- Covers the left side of a robot's torso, from 300 mm above the floor to the roof at about 826 mm. It comes off sideways for battery changes.
- Datum: the vertical centre axis at floor level; left is −x, rear is +y.
- Aluminium brackets at z = 487 and 714 each offer M4 threads at (−146, −125), (−164, −120) and (−150, 220). Their faces lean 15° in front and 5° behind.
- One more M4 thread at (−103, −130, 785), in the front top cover.
- All these points are where the screws' axes cross the shell's outer face. Square to it, the brackets' faces stand 2.5 mm behind, and the front top cover's 2.7 mm.
- Centre covers end at x = −94.
- A button pod with round ends, 48 mm wide, rises through the roof and reaches to x = −144 at y = 140.
- A lifting bar, 16 mm thick, runs inside at x = −174, z = 774, from y = 115 to 187. Hands must reach it.
- Carries no lifting load; room temperature, 20 a year.

A large, light skin at 20 a year suits thermoformed ABS, here 2.5 mm thick and painted. Forming and fitting share one direction, sideways. The front and rear faces already lean 15° and 5° to it, and the roof falls 1.5° outward.

The edge stands at x = −95, which leaves a 1 mm seam to the centre covers. The same 1 mm runs round the button pod, where the roof is cut out.

A hand hole of 70 x 52 mm with 16 mm corners opens from the lifting bar's axis downward, so fingers go in and close round the bar itself.

Seven screws hold the shell. ABS grows more than the aluminium behind it: over the 298 mm from the lowest to the highest screw, 25 K makes about 0.5 mm. The M4 screws therefore pass 5.5 mm holes.

The part in FreeCAD (millimetres):

```python
"""Left shell."""

import math
import FreeCAD as App
import Part
from FreeCAD import Vector

COVER_T = 2.5
TORSO_FRONT, TORSO_REAR, TORSO_Z, TORSO_TOP = -148, 225, 300, 826
CHEEK_X, CHEEK_ANGLE, BACK_X, BACK_ANGLE, TORSO_CORNER_R = 60, 15, 90, 5, 28
TORSO_SIDE = (203, 221, 222)
TORSO_KICK = [(240, -40, 0, 0), (362, 0, 0, 0)]
TORSO_SHOULDER = [(662, 0, 0, 0), (680, 0, 0.4, 0), (698, 0, 1.6, 0), (716, 0, 3.6, 0), (734, 0, 6.4, 0), (752, 1, 10, 1), (769, 3.5, 14, 4),
                  (785, 7, 19, 9), (799, 12, 24, 15), (811, 19, 30, 23), (820, 28, 38, 33), (826, 39, 48, 44), (829, 52, 61, 57)]
ROOF_DRAFT = 1.5
BAY_X = 95
SEAM = 1
HAND_HOLE_AT, HAND_HOLE = (150, 748), (70, 52)
BRACKET_ZS = (487, 714)
CHEEK_SCREW_XS = (146, 164)
BROW_SCREW_AT = (103, 785)
BACK_SCREW_X = 150
TOP_PLATE_Z = 796
TOP_PLATE_T = 4
PAN_Z = TOP_PLATE_Z + TOP_PLATE_T
BRACKET_REACH = 173
NECK_STOP_AT = (-120, 140)
POD_W = 48
POD_L = 24
POD_TOP = 834
CLEAR = {3: 3.4, 4: 4.5, 5: 5.5, 6: 6.6}
Z = Vector(0, 0, 1)


def sin(a):
    return math.sin(math.radians(a))


def cos(a):
    return math.cos(math.radians(a))


def tan(a):
    return math.tan(math.radians(a))


def drill(shape, points, way, d, depth):
    """Holes that start at the points and run along way."""
    return shape.cut([Part.makeCylinder(d / 2, depth, p, way) for p in points])


def cheek_y(x):
    return TORSO_FRONT + (x - CHEEK_X) * tan(CHEEK_ANGLE)


def back_y(x):
    return TORSO_REAR - (x - BACK_X) * tan(BACK_ANGLE)


def corner_round(end, corner, inward, side, r):
    """Start, middle and end of the round between the line from end to corner and the side's circle."""
    along = (corner - end).normalize()
    start = corner + inward * r - side.Center
    reach = start.dot(along)
    t = -reach + math.sqrt(reach ** 2 - start.dot(start) + (side.Radius - r) ** 2)
    offset = start + along * t
    centre = side.Center + offset
    on_line = centre - inward * r
    on_side = side.Center + offset * (side.Radius / (side.Radius - r))
    middle = centre + (on_line + on_side - centre * 2).normalize() * r
    return on_line, middle, on_side


def side_curves(points):
    """One side of the torso's plan: a line, three arcs and a line."""
    a, b, c, d, e, f, g, h, i = points
    return [Part.LineSegment(a, b), Part.Arc(b, c, d), Part.Arc(d, e, f), Part.Arc(f, g, h), Part.LineSegment(h, i)]


def torso_section(z, front, side, rear, thin):
    """The torso's plan at one height. The shoulders draw in more at the rear than beside the cheeks."""
    x0, x1, x2 = (x - thin - (side - thin) * share for x, share in zip(TORSO_SIDE, (0.55, 0.9, 1.1)))
    cheek = Vector(CHEEK_X, TORSO_FRONT + front, z), Vector(x0, cheek_y(x0) + front, z)
    back = Vector(BACK_X, TORSO_REAR - rear, z), Vector(x2, back_y(x2) - rear, z)
    middle = Vector(x1, 90, z)
    circle = Part.Circle(cheek[1], middle, back[1])
    r = TORSO_CORNER_R - thin
    cheek_round = corner_round(*cheek, Vector(-sin(CHEEK_ANGLE), cos(CHEEK_ANGLE), 0), circle, r)
    back_round = corner_round(*back, Vector(-sin(BACK_ANGLE), -cos(BACK_ANGLE), 0), circle, r)
    right = [cheek[0], *cheek_round, middle, *reversed(back_round), back[0]]
    left = [Vector(-p.x, p.y, p.z) for p in reversed(right)]
    curves = [*side_curves(right), Part.LineSegment(right[-1], left[0]),
              *side_curves(left), Part.LineSegment(left[-1], right[0])]
    return Part.Wire([c.toShape() for c in curves])


def torso_sections(rows, wall):
    """A section for each row, moved inward by wall square to the skin."""
    sections = []
    for k, row in enumerate(rows):
        a, b = rows[max(k - 1, 0)], rows[min(k + 1, len(rows) - 1)]
        leans = [math.atan2(b[i] - a[i], b[0] - a[0]) * any(row[1:]) for i in (1, 2, 3)]
        lean = max(sum(leans) / 3, 0)
        drop = wall * math.sin(lean)
        insets = [v + (wall - drop * math.sin(t)) / math.cos(t) for v, t in zip(row[1:], leans)]
        sections.append(torso_section(row[0] - drop, *insets, wall * math.cos(lean)))
    return sections


def flat_back(body):
    """The body with its flat rear faces as true planes."""
    faces = []
    for face in body.Faces:
        centre = face.CenterOfMass
        flat = centre.y > 150 and abs(centre.x) < 180
        faces.append(Part.Face(face.OuterWire) if flat else face)
    shell = Part.makeShell(faces)
    shell.sewShape()
    return Part.makeSolid(shell)


def torso_body(wall):
    """The torso's outer body, or with wall its room."""
    kick, shoulder = torso_sections(TORSO_KICK, wall), torso_sections(TORSO_SHOULDER, wall)
    top, far = TORSO_TOP - wall, 300
    body = flat_back(Part.makeLoft(kick, True, True))
    body = body.fuse(Part.Face(kick[-1]).extrude(Z * (TORSO_SHOULDER[0][0] - TORSO_KICK[-1][0])))
    body = body.fuse(Part.makeLoft(shoulder, True, False, False, 8)).removeSplitter()
    eave = top - (far - BACK_X) * tan(ROOF_DRAFT)
    roof = [(-far, eave), (-BACK_X, top), (BACK_X, top), (far, eave), (far, top + 20), (-far, top + 20), (-far, eave)]
    above = Part.Face(Part.makePolygon([Vector(x, -far, z) for x, z in roof]))
    return body.cut(above.extrude(Vector(0, 2 * far, 0)))


def skin_between(x0, x1, y0, y1, z0):
    """The part of the torso's skin that lies in this box."""
    box = Part.makeBox(x1 - x0, y1 - y0, TORSO_TOP + 10 - z0, Vector(x0, y0, z0))
    return torso_body(0).common(box).cut(torso_body(COVER_T))


def shell_seats(depth):
    """Where screws hold the right shell to one bracket, at z = 0 and depth under the skin, looking outward."""
    front, rear = Vector(sin(CHEEK_ANGLE), -cos(CHEEK_ANGLE), 0), Vector(sin(BACK_ANGLE), cos(BACK_ANGLE), 0)
    spots = [*[(Vector(x, cheek_y(x), 0), front) for x in CHEEK_SCREW_XS], (Vector(BACK_SCREW_X, back_y(BACK_SCREW_X), 0), rear)]
    return [(p - way * depth, way) for p, way in spots]


def brow_seat(side, depth):
    """Where a screw holds a shell's upper corner to the front top cover, depth under the skin, looking outward."""
    x, z = BROW_SCREW_AT
    k = [row[0] for row in TORSO_SHOULDER].index(z)
    below, row, above = TORSO_SHOULDER[k - 1:k + 2]
    normal = Vector(side * tan(CHEEK_ANGLE), -1, (above[1] - below[1]) / (above[0] - below[0])).normalize()
    return Vector(side * x, cheek_y(x) + row[1], z) - normal * depth, normal


def make_right_shell():
    shell = skin_between(BAY_X, 300, -300, 300, TORSO_Z)
    (y, z), (width, height) = HAND_HOLE_AT, HAND_HOLE
    hole = Part.makeBox(80, width, height, Vector(BRACKET_REACH - 10, y - width / 2, z - height / 2))
    hole = hole.makeFillet(16, [e for e in hole.Edges if e.BoundBox.XLength > 79])
    shell = shell.cut(hole)
    for origin, way in shell_seats(5):
        shell = drill(shell, [origin + Z * z for z in BRACKET_ZS], way, CLEAR[5], 7)  # oversize, as the ABS grows more than the aluminium behind it
    origin, way = brow_seat(1, 5)
    return drill(shell, [origin], way, CLEAR[5], 7)


def pod_plan(grow=0, length=POD_L):
    """The outline of the upper stop button's pod."""
    x0, y = NECK_STOP_AT
    x1, r = x0 + length, POD_W / 2 + grow
    a, b = Vector(x0, y - r, PAN_Z), Vector(x1, y - r, PAN_Z)
    c, d = Vector(x1, y + r, PAN_Z), Vector(x0, y + r, PAN_Z)
    curves = [Part.LineSegment(a, b), Part.Arc(b, Vector(x1 + r, y, PAN_Z), c),
              Part.LineSegment(c, d), Part.Arc(d, Vector(x0 - r, y, PAN_Z), a)]
    return Part.Face(Part.Wire([curve.toShape() for curve in curves]))


shell = make_right_shell().mirror(Vector(0, 0, 0), Vector(1, 0, 0))
shell = shell.cut(pod_plan(SEAM, 2 * POD_L).extrude(Z * (POD_TOP - PAN_Z)))

result = shell
Part.show(result)
```
